- Buoyancy body on top of an underwater vehicle for 300 m (3.0 MPa). It must lift at least 17 kg net in sea water. 12 a year.
- Datum: midships, centre line, deck top; x aft, z up.
- Stands on the deck between side plates at y ±228. Acoustic heads overhang from z 155.
- Held by four hexagon pillars, 14 mm across flats, top at z 133, at (−207, ±151) and (246, ±130), each with an M8 screw and a 24 mm washer. It comes off upward, once the acoustic heads are off.
- Clears a 130 mm housing (axis z 35, x −182 to 222 with anodes; its plugs, within 40 mm of the axis, reach x −210 and 250) whose clamps reach z 110 and y ±94.
- Clears two 80 mm cameras at y ±77, z 53, from the bow back to x −347.
- Open water above 104 mm upright thrusters at (−385, ±172) and (385, 0). The stern one hangs between two brackets, 50 mm high at y ±54 to ±60, on feet out to y ±94.
- Clears 12 mm posts at (334, ±222) and 20 mm blocks, 38 mm high, at x −303, −81, 146 and 384, y ±218.
- Fingers reach behind hand holds at z 50 to 87, x −277 to −143 and 185 to 328.
- Trapped air must escape.

Lift at 3 MPa calls for closed-cell foam that doesn't crush; at 250 kg/m³ each litre lifts 0.775 kg. One block is routed from both sides, then sealed and painted, so every recess opens up, down or outward.

The outline fills the width to y ±226. Scallops of 56 mm radius leave 4 mm round the bow thrusters, and an 80 mm notch gives the stern one room for its mounts. Underneath, a vault 200 mm wide or more rises to z 113, 3 mm over the clamps. Arches of 52 mm radius clear the cameras by 12 mm. Scoops behind the hand holds leave 28 mm for fingers at the bow and 48 mm aft; the aft ones also pass the posts. The bow scoops' floor lies at z 50, level with the holds' lower edge, so fingers have the full 37 mm of height. A floor at z 64 would save 0.1 kg of lift, but block the lowest 14 mm of the holds and leave fingers only 23 mm.

Each pillar stands in a 17 mm hole under a 26 mm pocket. The four washers bear on about 900 mm² of foam, so 180 N of lift presses it with only 0.2 MPa. Four 10 mm vents let the air out of the vault, and a side passage floods it.

CAD program (FreeCAD, mm):

```python
"""Float. Here z = 0 lies 168 mm below the brief's datum, the deck top; x and y are the same."""

import math
import FreeCAD as App
import Part
from FreeCAD import Vector

SIDES = (-1, 1)  # port, starboard
PLATE = 12
INNER = 228  # centre line to the side plates
OUTER = INNER + PLATE
DECK_Z = 156
DECK_TOP = DECK_Z + PLATE
HANGER_X = (-303, -81, 146, 384)
HANGER = 20
FLOAT_TOP, FLOAT_BOW, FLOAT_STERN, FLOAT_HALF = 315, -417, 388, 226
FLOAT_FLAT, FLOAT_SHOULDER = 170, 283  # half width of the flat top, height where the chamfer ends
NOSE_SLOPE, NOSE_DROP, FLOAT_EDGE = 32, 9, 5
SCALLOP_R, NOTCH_R = 56, 80
CHANNEL, SEAM = (56, 2.5), (4, 5)  # width, depth
BROW_Z, KEEL_Z, ARCH_R = 260, 188, 52
SKIRT, COUNTER_Z = (-285, 262), 213  # where the sides stand on the deck; underside behind them
VAULT_Z, VAULT_HALF, NAVE_HALF, NAVE_STEP = 281, 134, 100, -190  # room over the main housing
PASSAGE_X, PASSAGE_HALF, PASSAGE_Z, PASSAGE_SPLAY = -70, 180, 217, (70, 65)  # floods it from both sides; its aft wall is splayed inboard
BEAM_X, BEAM_Z = -270, 250  # foam left across the vault ahead of the housing buoys the gripper arm at the vehicle's bow
BOW_SCOOP, STERN_SCOOP = (-288, -132, 200, 218), (176, 356, 180, 200)  # from, to, wall, floor
SIDE_NOTCH = (5, 120, 170, 236)  # from, to, wall, ceiling
FLOAT_BOLTS = [(x, s * y) for x, y in ((-207, 151), (246, 130)) for s in SIDES]
FLOAT_SEAT_Z, FLOAT_POCKET_D = 301, 26
PILLAR_HOLE_D = 17
FLOAT_VENTS, VENT_D = [(x, 0) for x in (-290, -100, 90, 272)], 10  # let the air out of the vault
BOW_LIFT, STERN_LIFT = (-385, 172), 385
CAMERA_AT = (-437, 77, 221)

ACROSS = App.Placement(Vector(), App.Rotation(Vector(0, 1, 0), Vector(0, 0, 1), Vector(1, 0, 0)))  # sketch in (y, z), extruded along x
ALONG = App.Placement(Vector(), App.Rotation(Vector(1, 0, 0), Vector(0, 0, 1), Vector(0, -1, 0)))  # sketch in (x, z), extruded toward -y


def outline(corners):
    """A face from corners, each rounded by its own radius."""
    points = [Vector(c[0], c[1], 0) for c in corners]
    turns = []
    for i, corner in enumerate(points):
        if len(corners[i]) < 3:
            turns.append((corner,))
            continue
        radius = corners[i][2]
        back = (points[i - 1] - corner).normalize()
        ahead = (points[(i + 1) % len(points)] - corner).normalize()
        half_angle = back.getAngle(ahead) / 2
        setback = radius / math.tan(half_angle)
        middle = (back + ahead).normalize() * (radius / math.sin(half_angle) - radius)
        turns.append((corner + back * setback, corner + middle, corner + ahead * setback))
    edges = []
    for turn, following in zip(turns, turns[1:] + turns[:1]):
        if len(turn) == 3:
            edges.append(Part.Arc(*turn).toShape())
        edges.append(Part.LineSegment(turn[-1], following[0]).toShape())
    return Part.Face(Part.Wire(edges))


def oblong(x0, x1, y0, y1, radius):
    return outline([(x, y, radius) for x, y in ((x0, y0), (x1, y0), (x1, y1), (x0, y1))])


def slab(face, start, end, plane=App.Placement()):
    """Extrudes a face between two heights over a plane."""
    solid = face.translated(Vector(0, 0, start)).extrude(Vector(0, 0, end - start))
    return solid.transformed(plane.toMatrix())


def block(x0, x1, y0, y1, z0, z1):
    return Part.makeBox(x1 - x0, y1 - y0, z1 - z0, Vector(x0, y0, z0))


def bore(x, y, diameter, z0, z1):
    return Part.makeCylinder(diameter / 2, z1 - z0, Vector(x, y, z0))


def normal_z(face):
    """Upward part of the normal in the middle of a face."""
    u0, u1, v0, v1 = face.ParameterRange
    return face.normalAt((u0 + u1) / 2, (v0 + v1) / 2).z


def float_skin():
    """The float's outside: chamfered top, sloping nose, scallops that feed the upright thrusters, and scoops for fingers behind the hand holds."""
    rim = BOW_LIFT[0] + SCALLOP_R
    half = [
        (FLOAT_BOW, BOW_LIFT[1] - SCALLOP_R, 14),
        (rim, BOW_LIFT[1] - SCALLOP_R, SCALLOP_R),
        (rim, FLOAT_HALF, 10),
        (FLOAT_STERN, FLOAT_HALF, 10),
        (FLOAT_STERN, NOTCH_R, 8),
        (STERN_LIFT - NOTCH_R, NOTCH_R, NOTCH_R - 6),
    ]
    skin = slab(outline([*half, *[(x, -y, r) for x, y, r in half[::-1]]]), DECK_TOP, FLOAT_TOP)
    slope = (FLOAT_TOP - FLOAT_SHOULDER) / (FLOAT_HALF - FLOAT_FLAT)
    crown = [(FLOAT_HALF + 10, DECK_Z), (FLOAT_HALF + 10, FLOAT_SHOULDER - 10 * slope), (FLOAT_FLAT, FLOAT_TOP, 12)]
    skin = skin.common(slab(outline([*crown, *[(-c[0], *c[1:]) for c in crown[::-1]]]), FLOAT_BOW - 10, FLOAT_STERN + 10, ACROSS))
    brow = [
        (FLOAT_BOW - NOSE_SLOPE, FLOAT_TOP - 2 * NOSE_DROP),
        (FLOAT_BOW + NOSE_SLOPE, FLOAT_TOP, 100),
        (FLOAT_STERN + 10, FLOAT_TOP),
        (FLOAT_STERN + 10, FLOAT_TOP + 10),
        (FLOAT_BOW - NOSE_SLOPE, FLOAT_TOP + 10),
    ]
    skin = skin.cut(slab(outline(brow), -OUTER, OUTER, ALONG))
    for start, end, wall, floor in (BOW_SCOOP, STERN_SCOOP):
        flare = (OUTER - wall) / 3
        for s in SIDES:
            scoop = [(start - flare + 14, s * OUTER), (start + 14, s * wall, 14), (end - 14, s * wall, 14), (end + flare - 14, s * OUTER)]
            skin = skin.cut(slab(outline(scoop), floor, FLOAT_TOP + 1))
    skin = skin.removeSplitter().Solids[0]
    walls = [e for f in skin.Faces if abs(normal_z(f)) < 0.01 for e in f.Edges]
    rims = [
        e
        for f in skin.Faces
        if normal_z(f) > 0.5
        for e in f.Edges
        if e.CenterOfMass.z > BROW_Z and any(e.isSame(w) for w in walls)
    ]
    return skin.makeFillet(FLOAT_EDGE, rims)


reach = OUTER + 20
foam = float_skin()
for s in SIDES:
    foam = foam.cut(slab(oblong(*SIDE_NOTCH[:2], s * SIDE_NOTCH[2], s * reach, 11), DECK_Z, SIDE_NOTCH[3]))
    foam = foam.cut(slab(oblong(HANGER_X[1] - 16, HANGER_X[1] + 16, s * (INNER - HANGER - 6), s * reach, 11), DECK_Z, COUNTER_Z))
    keel = CAMERA_AT[1] - ARCH_R
    bay = [
        (FLOAT_BOW - 20, keel),
        (SKIRT[0] + 62, keel, 12),
        (SKIRT[0] + 62, 187, 12),
        (SKIRT[0], 187),
        (SKIRT[0], reach),
        (FLOAT_BOW - 20, reach),
    ]
    foam = foam.cut(slab(outline([(c[0], s * c[1], *c[2:]) for c in bay]), DECK_Z, BROW_Z))
    arch = [
        (s * CAMERA_AT[1] + side * ARCH_R, CAMERA_AT[2] + z, *r)
        for side, z, r in ((-1, -10, ()), (1, -10, ()), (1, ARCH_R, (ARCH_R - 1,)), (-1, ARCH_R, (ARCH_R - 1,)))
    ]
    foam = foam.cut(slab(outline(arch), FLOAT_BOW - 20, SKIRT[0], ACROSS)).removeSplitter()
foam = foam.cut(block(FLOAT_BOW - 20, SKIRT[0], -30, 30, DECK_Z, KEEL_Z))
foam = foam.cut(block(SKIRT[1], FLOAT_STERN + 20, -reach, reach, DECK_Z, COUNTER_Z))
aft = HANGER_X[2] + 16
passage = [
    (PASSAGE_X, PASSAGE_HALF, 12),
    (SIDE_NOTCH[0], PASSAGE_HALF),
    (SIDE_NOTCH[0], reach),
    (aft, reach),
    (aft, NAVE_HALF + PASSAGE_SPLAY[1]),
    (aft + PASSAGE_SPLAY[0], NAVE_HALF),
]
nave = [
    (SKIRT[0] - 20, VAULT_HALF, 12),
    (NAVE_STEP, VAULT_HALF, 12),
    (NAVE_STEP, NAVE_HALF),
    (STERN_LIFT - NOTCH_R - 18, NAVE_HALF, 12),
]
roofs = [[nave[0], (BEAM_X, VAULT_HALF, 12)], [(NAVE_STEP, NAVE_HALF, 12), nave[-1]]]
for half, ceiling in ((passage, PASSAGE_Z), (nave, BEAM_Z), *[(roof, VAULT_Z) for roof in roofs]):
    room = outline([*half, *[(c[0], -c[1], *c[2:]) for c in half[::-1]]])
    foam = foam.cut(slab(room, DECK_Z, ceiling)).removeSplitter()
for wide, deep in (CHANNEL, SEAM):
    foam = foam.cut(block(FLOAT_BOW - 20, FLOAT_STERN, -wide / 2, wide / 2, FLOAT_TOP - deep, FLOAT_TOP + 1))
for x, y in FLOAT_BOLTS:
    foam = foam.cut(bore(x, y, FLOAT_POCKET_D, FLOAT_SEAT_Z, FLOAT_TOP + 1))
    foam = foam.cut(bore(x, y, PILLAR_HOLE_D, DECK_Z, FLOAT_TOP + 1))
for x, y in FLOAT_VENTS:
    foam = foam.cut(bore(x, y, VENT_D, VAULT_Z - 1, FLOAT_TOP + 1))

result = foam.removeSplitter()
Part.show(result)
```
